This lid closes a robot link over two servos lying on their sides, and carries the controller. Measured from the centre of the lid's underside, which the servo cases touch, the frame offers holes for 2.5 mm tapping screws at x = ±23, y = ±22.5 mm, and has stops at x = ±27.3 mm; the servos are screwed down at x = ±6 mm and can twist with 2.5 N m, which lifts their outer ends against the lid. The controller is a 66 x 36 mm board with 2.7 mm holes at x = ±20, y = ±14 mm and 1.7 mm of pin tails and sealant beneath it; water that gets in must drain, and three lids are needed a year.

The load comes from below. A stalled servo turning about its ear screws pushes up at the lid's screws with about 2500 / 17 = 150 N. A plain 2 mm plate would bow between screws 45 mm apart, so a beam 8 mm wide and 3 mm high runs across each end, in line with the screws, and makes the lid 5 mm deep there.

The plate is 54 x 50 mm and fits between the frame's stops. Four 6 mm bosses hold the board 7 mm above the underside. That leaves 2 mm over the beams, enough for the pin tails and their sealant. A 12 x 16 mm opening in the middle lets water out.

It is printed in PETG, flat with the bosses up, and solid, so that the layers lie along the bending load and the small screws have full material to bite into.

The model, in FreeCAD:

```python
"""Board deck. z = 0 is the servos' mid-height, so the lid's underside lies at z = 10."""

import FreeCAD as App
import Part
from FreeCAD import Vector

SERVO_W = 20
WALL_IN = 20
WALL_OUT = 25
WALL_TOP = SERVO_W / 2
DECK_T, DECK_HALF = 2, 27
BEAM_X, BEAM_W, BEAM_HALF, BEAM_H = 23, 8, 19.8, 3  # across each end of a deck, where a servo bears on it
DECK_TOP = WALL_TOP + DECK_T
DECK_SCREWS = [(x, y) for x in (-BEAM_X, BEAM_X) for y in (-(WALL_IN + WALL_OUT) / 2, (WALL_IN + WALL_OUT) / 2)]
BOARD_Z = 17
CONTROL_SCREWS = [(x, y) for x in (-20, 20) for y in (-14, 14)]
TAPPER_PILOT = 2
TAPPER_CLEAR = 2.9


def rounded_plate(length, width, radius):
    """A plate as thick as the deck, centred on the z axis, with its upright edges rounded."""
    plate = Part.makeBox(length, width, DECK_T, Vector(-length / 2, -width / 2, WALL_TOP))
    return plate.makeFillet(radius, [e for e in plate.Edges if e.BoundBox.ZLength > DECK_T / 2])


def deck_plate():
    """The lid that holds two servos down in their pockets, with a beam from screw to screw over each."""
    deck = rounded_plate(2 * DECK_HALF, 2 * WALL_OUT, 2)
    openings = [rounded_plate(12, 16, 3)]  # lets the water out
    for x, y in DECK_SCREWS:
        openings.append(Part.makeCylinder(TAPPER_CLEAR / 2, DECK_T, Vector(x, y, WALL_TOP)))
    deck = deck.cut(openings)
    beams = [
        Part.makeBox(BEAM_W, 2 * BEAM_HALF, BEAM_H, Vector(x - BEAM_W / 2, -BEAM_HALF, DECK_TOP))
        for x in (-BEAM_X, BEAM_X)
    ]
    return deck.fuse(beams).removeSplitter()


deck = deck_plate()
posts = [Part.makeCylinder(3, BOARD_Z - DECK_TOP, Vector(x, y, DECK_TOP)) for x, y in CONTROL_SCREWS]
deck = deck.fuse(posts).removeSplitter()
holes = [Part.makeCylinder(TAPPER_PILOT / 2, BOARD_Z - WALL_TOP, Vector(x, y, WALL_TOP)) for x, y in CONTROL_SCREWS]
deck = deck.cut(holes).removeSplitter()

result = deck
Part.show(result)
```
